Dust bin body for a floor robot: 300 ml, 200 g of dust, lifted out upward. Datum: robot's centre on the floor; x across, y rearward, z up.

- Well: x −73.5 to 76.5, y −6.5 to 60.5, up to z 80.3, where a welded lid closes it. Above z 56.5 the left rear corner may extend to a 45° face from (−92, 45) to (−68, 69).
- In that face: emptying port, 24 × 16 mm, z 68.5. A rubber flap, 32 × 23.6 × 1.5 mm, is glued on outside and closes it.
- Front: air inlet, x −20 to 34, z 59 to 71. Rear: filter window, x ±42, z 46 to 71, the filter's flange 1.3 mm larger all round. Foam seals press on both walls and are rubbed at each removal.
- Below: a hinged door with a gasket meets the bin at z 38. Hinge pin, 2 mm, at x −75.6, z 36.4, beyond the well wall at y 18 to 46. Door catch on the right: y 29, z 48.
- Lid latches pass front and rear walls at x 0.
- Suction 5.5 kPa.
- 50,000 a year.

The owner should see when it's full, and drops it now and then, so the bin is clear polycarbonate, moulded with 2 mm walls.

It is open at top and bottom. The narrower lower body fits between the hinge and the catch; at z 56.5 it steps out to the full outline, whose slanted corner brings the port to the emptying duct. The step also gains volume where the well is wider. Its inside corners, in the cavity and under the step, have a 1 mm radius, half the wall: polycarbonate cracks from square notches when it's dropped. The lid's baffle ends 0.15 mm from the left wall and 0.2 mm above the step, so a square lower corner there would run 0.17 mm into that radius; the lid's designer is asked for a 1 mm bevel on it.

The lower edges at front and rear lean inward as ramps, from about z 45.5 and z 43.5 down. Going in, they press the foam seals back gradually; a square edge would catch and tear them. The inlet's upper and lower edges also cross the front seal and would catch it if they were square, so the inlet has a 1 mm radius all round on the outside. That leaves over 2 mm of the seal's 3.4 mm width on flat wall.

Two lugs, 2.6 mm thick, hold the hinge pin in bores 0.02 mm under its size. On the right a small wedge stands out to x 74.2, over which the door's tab springs. The inlet, filter window, port, latch notches and hinge holes each face sideways, so slides form them. The wedge's flat top lies under the step, so it needs a slide too, from the right. The port is cut straight rearward through its slanted wall, the way its slide draws.

CAD program (FreeCAD, mm):

```python
"""Bin. Open at the bottom, where its door closes it.."""

import math
import FreeCAD as App
import Part
from FreeCAD import Vector

WALL = 2
DRAFT = 0.6  # degrees, on moulded walls unless they name their own
CORNER_R = 1  # inside corners of mouldings, about half their wall
PIN_PRESS = 0.02  # what a moulded bore is smaller than the thin steel pin pressed into it
INLET = (-20, 34, 59, 71)
LATCH_Z = (2.1, 7.7)
TONGUE_W = 19.5
BIN = [(-73, -6), (76, -6), (76, 60), (-59, 60), (-68, 69), (-92, 45), (-73, 3)]
BIN_BODY, BIN_Z, BIN_NOSE_Z, BIN_RIM, BIN_WALL = (-73, 73, -6, 60), 34, 56.5, 80.3, 2
BIN_FOOT = [(-6, 46), (0, 40), (0, 38), (57.4, 38), (57.4, 39.5), (60, 44.5)]  # the open bottom, and the ramps that slide past the seals, in y and z
DOOR_T = 2.4
DOOR_HINGE = (-75.6, BIN_Z + DOOR_T)
KNUCKLE_D = 4.8
DOOR_PIN = (2, 28)
HINGE_LUGS = [(18, 20.6), (43.4, 46)]
CATCH = dict(y=29, hook=74.2, z=48)  # the door's tab springs over a wedge on the bin
FILTER = (-42, 42, 46, 71)
FILTER_SEAT = 58.95
PORT = dict(z=68.5)  # the station empties the bin through it
FLAP = dict(hole=(24, 16))


def rect(x0, x1, y0, y1):
    return [(x0, y0), (x1, y0), (x1, y1), (x0, y1)]


def pad(place, wide, high):
    return rect(place[0] - wide / 2, place[0] + wide / 2, place[1] - high / 2, place[1] + high / 2)


def directions(corners):
    """Each corner with the directions of the sides before and after it."""
    points = [Vector(*corner) for corner in corners]
    return [(b, (b - a).normalize(), (c - b).normalize()) for a, b, c in zip(points[-1:] + points[:-1], points, points[1:] + points[:1])]


def drawn_in(corners, inset):
    """The corners of a counterclockwise polygon with its sides moved in by inset."""
    moved = []
    for point, u, v in directions(corners):
        n, m = Vector(-u.y, u.x, 0), Vector(-v.y, v.x, 0)
        moved.append(point + (n + m) * (inset / (1 + n.dot(m))))
    return moved


def shape(corners, radius=0, inset=0):
    """A counterclockwise polygon with round corners, drawn in by inset; the corners keep their centres."""
    corners = drawn_in(corners, inset)
    if not radius:
        return Part.makePolygon(corners + corners[:1])
    arcs = []
    for point, u, v in directions(corners):
        r = radius - inset if u.cross(v).z > 0 else radius + inset
        half = u.getAngle(v) / 2
        reach = r * math.tan(half)
        middle = point + (v - u).normalize() * (r / math.cos(half) - r)
        arcs.append((point - u * reach, middle, point + v * reach))
    edges = []
    for (start, middle, end), following in zip(arcs, arcs[1:] + arcs[:1]):
        edges.append(Part.Arc(start, middle, end).toShape())
        edges.append(Part.LineSegment(end, following[0]).toShape())
    return Part.Wire(edges)


def tapered(corners, z0, z1, radius=0, inset=0, angle=DRAFT):
    """An outline extruded from z0 to z1, narrowing on its way by the draft."""
    draw = abs(z1 - z0) * math.tan(math.radians(angle))
    start = shape(corners, radius, inset).translated(Vector(0, 0, z0))
    end = shape(corners, radius, inset + draw).translated(Vector(0, 0, z1))
    return Part.makeLoft([start, end], True, True)


def rounded(solid, z, radius):
    """A solid with its edges at height z rounded; taken away, it leaves a floor with round corners."""
    return solid.makeFillet(radius, [e for e in solid.Edges if abs(e.CenterOfMass.z - z) < 0.01])


def along_x(outline, x0, x1):
    """An outline in (y, z), extruded along x."""
    face = Part.Face(outline)
    face.Placement = App.Placement(Vector(x0, 0, 0), App.Rotation(Vector(1, 1, 1), 120))
    return face.extrude(Vector(x1 - x0, 0, 0))


def along_y(outline, y0, y1):
    """An outline in (x, z), extruded along y."""
    face = Part.Face(outline)
    face.Placement = App.Placement(Vector(0, y0, 0), App.Rotation(Vector(1, 0, 0), 90))
    return face.extrude(Vector(0, y1 - y0, 0))


def bin_wall_x(z):
    """The outer face of the side walls under the step."""
    return BIN_BODY[1] - 0.1 - (BIN_RIM - z) * math.tan(math.radians(DRAFT))


def bin_body(inset):
    front, rear = BIN_FOOT[:3], BIN_FOOT[3:]
    section = [(BIN_BODY[2] - 4, front[0][1] + 4), front[1], (front[2][0], 20), (rear[0][0], 20), rear[1], (2 * rear[2][0] - rear[1][0], 2 * rear[2][1] - rear[1][1]), (90, 100), (-30, 100)]
    step = BIN_NOSE_Z + inset
    top, upright = step + CORNER_R, 3 + 0.15 * inset  # the cavity's upright corners stay wider than the radius at their foot
    body = tapered(rect(*BIN_BODY), top, front[2][1] - inset, upright, inset + BIN_BODY[1] - bin_wall_x(top))
    body = body.common(along_x(shape(section, inset=inset), -100, 100))
    if inset:  # the cavity, with round corners on the step
        upper = tapered(drawn_in(BIN, inset), BIN_RIM, step, upright - inset)
        return body.fuse(rounded(upper, step, CORNER_R)).removeSplitter()
    # the outside: a block over the lower body, rounded into it under the step and trimmed to the full outline
    body = body.fuse(Part.makeBox(200, 100, 100 - step, Vector(-100, -20, step))).removeSplitter()
    inner = [e for e in body.Edges
             if abs(e.CenterOfMass.z - step) < 0.01 and abs(e.CenterOfMass.x) < 99 and -19 < e.CenterOfMass.y < 79]
    body = body.makeFillet(CORNER_R, inner)
    return body.common(tapered(BIN, BIN_RIM, 30, upright)).removeSplitter()


def tongue_notch():
    return shape(rect(-TONGUE_W / 2 - 0.3, TONGUE_W / 2 + 0.3, BIN_RIM + WALL - LATCH_Z[1] - 0.3, BIN_RIM + 1))


def bin_front_openings():
    return [along_y(outline, -30, BIN_BODY[2] + 2.8) for outline in (shape(rect(*INLET), 3), tongue_notch())]


def bin_rear_openings():
    """The filter's window with the rebate for its flange, and the notch for the rear latch."""
    window = along_y(shape(rect(*FILTER), 3), BIN_BODY[3] - 3, 100).fuse(along_y(shape(rect(*FILTER), 3, -1.5), FILTER_SEAT, 100))
    return [window, along_y(tongue_notch(), BIN_BODY[3] - 3, 100)]


def bin_port():
    """Cut rearward through the slanted wall, the way that its slide draws."""
    x, y = [(a + b) / 2 for a, b in zip(BIN[4], BIN[5])]  # the slanted face of the bin's corner
    hole = Part.Face(shape(pad((0, PORT["z"]), *FLAP["hole"]), 4))
    turn = App.Rotation(Vector(0, 0, 1), 45) * App.Rotation(Vector(1, 0, 0), 90)
    hole.Placement = App.Placement(Vector(x, y - 2 * BIN_WALL, 0), turn)
    return hole.extrude(Vector(0, 60, 0))


def hinge_holes():
    """For the door's pin, which is pressed into both lugs and held by its grooves."""
    x, z = DOOR_HINGE
    return [Part.makeCylinder((DOOR_PIN[0] - PIN_PRESS) / 2, y1 - y0, Vector(x, y0, z), Vector(0, 1, 0))
            for y0, y1 in ((-60, HINGE_LUGS[0][1]), (HINGE_LUGS[1][0], 120))]


(x, z), radius = DOOR_HINGE, KNUCKLE_D / 2
tub = bin_body(0).cut(bin_front_openings()).removeSplitter()
inlet_edges = [e for e in tub.Edges
               if e.CenterOfMass.y < -5.7
               and INLET[0] - 1 < e.CenterOfMass.x < INLET[1] + 1
               and INLET[2] - 1 < e.CenterOfMass.z < INLET[3] + 1]
tub = tub.makeFillet(CORNER_R, inlet_edges)  # the inlet's outer edge slides past the front seal

knuckle = Part.Arc(Vector(x - radius, z), Vector(x, z - radius), Vector(x + radius, z)).toShape()
web = Part.makePolygon([
    Vector(x + radius, z),
    Vector(1 - BIN_BODY[1], BIN_FOOT[2][1] + 0.6),
    Vector(1 - BIN_BODY[1], BIN_NOSE_Z + 1),
    Vector(x - radius - 0.25, BIN_NOSE_Z + 1),
    Vector(x - radius, z),
])
lug = Part.Wire([knuckle] + web.Edges)
added = []
for y0, y1 in HINGE_LUGS:
    sides = tapered(rect(-90, -60, y0 + 0.04, y1 - 0.04), z - radius - 1, BIN_NOSE_Z + 1, angle=-DRAFT)
    added.append(along_y(lug, y0 - 1, y1 + 1).common(sides))

# the wedge that the door's tab springs over
wedge = shape([(BIN_BODY[1] - 1, CATCH["z"] - 4), (CATCH["hook"], CATCH["z"] - 0.5), (CATCH["hook"], CATCH["z"]), (BIN_BODY[1] - 1, CATCH["z"])])
added.append(along_y(wedge, CATCH["y"] - 3.5, CATCH["y"] + 3.5))
tub = tub.fuse(added).removeSplitter()

tub = tub.cut(bin_body(BIN_WALL)).removeSplitter()
tub = tub.cut([*bin_rear_openings(), bin_port(), *hinge_holes()]).removeSplitter()

result = tub
Part.show(result)
```
